A robot arm stands on a steel column about 1 m tall, and this part spreads the column's load into the plinth.

With the column's axis as origin: the column is a 180 x 180 mm tube with an 8 mm wall. Two gussets, 8 mm thick, stand on its x faces and run out to x = ±180. Underneath lie a 6 mm deck and a 20 mm pad with eight M16 threads at x = ±55 and ±160, y = ±122. Sheet covers and their flanges leave you ±155 in y, and the cabinet begins at x = -205.

A hard stop of the arm can bring 3 kN m to the foot, in any direction. The screws have 24 mm heads and are tightened from above, with the column already in place. 300 a year.

Stiffness decides here, since any tilt at the foot is magnified at the tool. I choose a flat S235 plate of 380 x 300 x 20 mm. It carries the gussets to their ends and leaves 28 to 30 mm from the hole centres to the edges.

In the narrower direction the four screws of one side work against the far edge: 3000 N m / 0.272 m = 11 kN, or under 3 kN per M16. They sit 32 mm from the tube's face, but the edge that takes the same 11 kN lies 60 mm from it, so the plate bends with up to 660 N m over its 380 mm length. That is 26 MPa, little for S235. The heads stay 20 mm clear of the tube for a driver.

The outline, with 10 mm corners, and a 100 mm centre hole are laser cut. The eight 17.5 mm holes are drilled. Column and gussets are then welded on.

The model, in CadQuery:

```python
"""Column foot."""

import cadquery as cq

CLEAR = {3: 3.4, 4: 4.5, 5: 5.5, 6: 6.6, 8: 9, 12: 13.5, 16: 17.5}
COLUMN_FOOT = (380, 300, 20)
COLUMN_BOLTS, COLUMN_SCREW = [(x, s * 122) for x in (-160, -55, 55, 160) for s in (-1, 1)], (16, 45)
PEDESTAL_BORE = 100


def plate(length, width, t, holes=(), radius=0):
    """A rectangular plate about its middle, on z = 0; holes: (diameter, points)."""
    flat = cq.Workplane("XY").box(length, width, t, centered=(True, True, False))
    if radius:
        flat = flat.edges("|Z").fillet(radius)
    for d, points in holes:
        flat = flat.faces(">Z").workplane(origin=(0, 0, t)).pushPoints(points).hole(d)
    return flat


result = plate(*COLUMN_FOOT, [(CLEAR[COLUMN_SCREW[0]], COLUMN_BOLTS), (PEDESTAL_BORE, [(0, 0)])], radius=10)
```
